Inside a drone's folding arm, this piece turns on a fixed pin and houses the detent; 5,000 a year. Heights run up the pin from its flange, angles from the line opposite the pin's stop dog. The pin has a Ø8.1 journal up to 2.35 mm, then a Ø3.9 stem; a 0.8 mm shim lies under a clip at 15.7. The dog spans 24°, radius 5.25 to 6.4, up to 2.15. The arm swings 100°, from 50° one side to 50° the other as the detent sees it, and cam valleys lie at 55° each side, repeated half a turn on. A Ø7 slider with lugs 8 mm across and 2.6 wide moves between heights 2.8 and 5.5 and must not turn in this piece. A Ø6.8 spring behind it pushes with 62 to 106 N. The arm, 15 mm wide, leans 7° to the pin and attaches 9.5 mm out at -12.7° when open, by one 2.5 mm screw with a 4.75 mm head, driven from the flange's side. Seen from the clip, angles count anticlockwise, and the arm folds that way. Thrust bends the joint with 0.78 N m.

Two bearings share the bending: the Ø8.2 mouth on the journal and a Ø4 hole in the roof on the stem. They sit about 13 mm apart, so each takes 0.78 / 0.013 = 60 N.

Between them lies the spring's room, with a 1.5 mm roof against its 106 N. Two keyways, 2.68 mm wide, guide the slider's lugs and leave about 0.6 mm of wall inside a 9.5 mm outside. That wall is why I use steel. Metal injection moulding makes keyways, collar and ear in one shot, with the keyways on the bore's core. They stand 5° short of the cam's valleys at each end of the fold, so the spring keeps pressing the arm against its stop.

The collar fills 236° at the dog's radius; with the dog's 24° that leaves 100° of swing. A 6.2 mm wide ear reaches out to the arm, with a level seat for the screw's head and a close slot that sets the arm's direction.

The part in CadQuery (millimetres):

```python
"""Front left barrel."""

import math
import cadquery as cq

ARM_TURN = -12.7
FOLD = 100  # as the left barrel turns
FRONT_TILT = 7
PIN_D = 4
JOURNAL_D = 8.2
COLLAR_S = 0.15
SEAT_S = 2.3
MOUTH_R = 5
COLLAR_R = 6.4
DOG_HALF = 12
MOUTH_S = 3
KEYWAY_S = 6
ROOF_S = 13.4
BARREL_END = 14.9
ROOT_GAP = 0.8
BARREL_D, BARREL_BORE = (9.5, 9.25), (7.2, 7.0)
LUG_W = 2.6
EAR_R, EAR_W, EAR_T = 9.5, 6.2, 1.85


def polar(radius, angle):
    return radius * math.cos(math.radians(angle)), radius * math.sin(math.radians(angle))


def turned(points, angle=360):
    """An outline of radius and z, revolved."""
    return cq.Workplane("XZ").polyline(points).close().revolve(angle, (0, 0, 0), (0, 1, 0))


def barrel_room():
    """The inside of the left barrel: the journal's bearing, two keyways for the slider, and the room of the spring."""
    r, (low, high) = JOURNAL_D / 2, BARREL_BORE
    room = turned([
        (0, 0), (r + 0.35, 0), (r, 0.35), (r, MOUTH_S), (low / 2, MOUTH_S), (high / 2, ROOF_S),
        (PIN_D / 2 + 0.2, ROOF_S), (PIN_D / 2, ROOF_S + 0.2), (0, ROOF_S + 0.2),
    ])
    keyways = (
        cq.Workplane("XY", origin=(0, 0, MOUTH_S))
        .circle(r)
        .extrude(KEYWAY_S - MOUTH_S)
        .intersect(
            cq.Workplane("XY")
            .box(10, LUG_W + 0.08, 9, centered=(True, True, False))
            .rotate((0, 0, 0), (0, 0, 1), -FOLD / 2)
        )
    )
    pin = cq.Workplane("XY", origin=(0, 0, ROOF_S)).circle(PIN_D / 2).extrude(BARREL_END - ROOF_S)
    return room.union(keyways).union(pin)


r0, r1 = BARREL_D[0] / 2, BARREL_D[1] / 2
barrel = turned([
    (0, COLLAR_S), (MOUTH_R, COLLAR_S), (MOUTH_R, SEAT_S), (r0, SEAT_S),
    (r1, BARREL_END - 0.3), (r1 - 0.3, BARREL_END), (0, BARREL_END),
])

start = 180 + DOG_HALF
collar = turned(
    [(r0, COLLAR_S), (COLLAR_R, COLLAR_S), (COLLAR_R, SEAT_S), (r0, SEAT_S)],
    360 - FOLD - 2 * DOG_HALF,
).rotate((0, 0, 0), (0, 0, 1), start)

x, y = polar(EAR_R, ARM_TURN)
ear = (
    cq.Workplane("XY", origin=(0, 0, ROOT_GAP))
    .center(*polar(EAR_R - 2, ARM_TURN))
    .slot2D(4 + EAR_W, EAR_W, ARM_TURN)
    .extrude(SEAT_S - ROOT_GAP)
)

# level seat for the screw's head
seat = (
    cq.Workplane("XY", origin=(x + 0.2, y, -1))
    .circle(5.2 / 2)
    .extrude(SEAT_S + 1)
    .intersect(
        cq.Workplane("XY")
        .box(10, 10, EAR_T + 2, centered=(True, True, False))
        .translate((0, 0, -EAR_T))
        .rotate((0, 0, 0), (0, 1, 0), -FRONT_TILT)
        .translate((x, y, SEAT_S))
    )
)

# a close slot clocks the arm
screw_slot = cq.Workplane("XY", origin=(x + 0.1, y, -1)).slot2D(0.4 + 2.6, 2.6).extrude(SEAT_S + 1)

result = barrel.union(collar).union(ear).union(seat).cut(screw_slot).cut(barrel_room())
```
